Two steel tubes, one below the other, cover a lamp's cord. Design the hidden piece that joins them end to end, so that the joint shows only as a fine line.

Take the joint as z = 0. Both tubes are 12.7 mm outside and threaded M11 x 0.75 inside, 14.5 mm deep from the joint. A 6 mm cord is fed through by hand during assembly and needs a passage of about 7.5 mm; it must not catch or chafe.

The lower tube is 315 mm long and hangs free. A sideways knock at its foot can reach 25 N. The lamp is for dry rooms, and 3,000 are made a year.

To stay hidden, the joint can only use the inside of the tubes, so this is a threaded sleeve without a collar: M11 x 0.75 over its whole length. The tube faces then meet directly.

It is 26 mm long, 13 mm in each tube. That is 1.5 mm short of the end of each thread, so the tubes close before the sleeve runs out of thread.

The bore is 7.5 mm. The knock bends the sleeve with 25 N x 315 mm = 7.9 N·m. At the thread's root, about 10.1 mm, this gives 113 MPa over 70 mm³, which drawn C360 brass carries. Brass also cuts a clean fine thread and runs easily in the steel tubes.

The piece is threaded, drilled and parted off from bar. Both outer ends have 0.5 mm chamfers to start the thread, and both mouths are countersunk by 0.5 mm so that the cord slides past.

The model, in FreeCAD:

```python
"""Coupler."""

import FreeCAD as App
import Part
from FreeCAD import Vector

TUBE_THREAD = 11
TUBE_STUB = 13
TUBE_LEAD_IN = 0.5
CORD_BORE = 7.5
CORD_EDGE = 0.5

bottom = Vector(0, 0, -TUBE_STUB)

coupler = Part.makeCylinder(TUBE_THREAD / 2, 2 * TUBE_STUB, bottom)
rims = [e for e in coupler.Edges if isinstance(e.Curve, Part.Circle)]
coupler = coupler.makeChamfer(TUBE_LEAD_IN, rims)

coupler = coupler.cut(Part.makeCylinder(CORD_BORE / 2, 2 * TUBE_STUB, bottom))
bore_rims = [
    e
    for e in coupler.Edges
    if isinstance(e.Curve, Part.Circle) and abs(e.Curve.Radius - CORD_BORE / 2) < 1e-6
]
coupler = coupler.makeChamfer(CORD_EDGE, bore_rims)

result = coupler
Part.show(result)
```
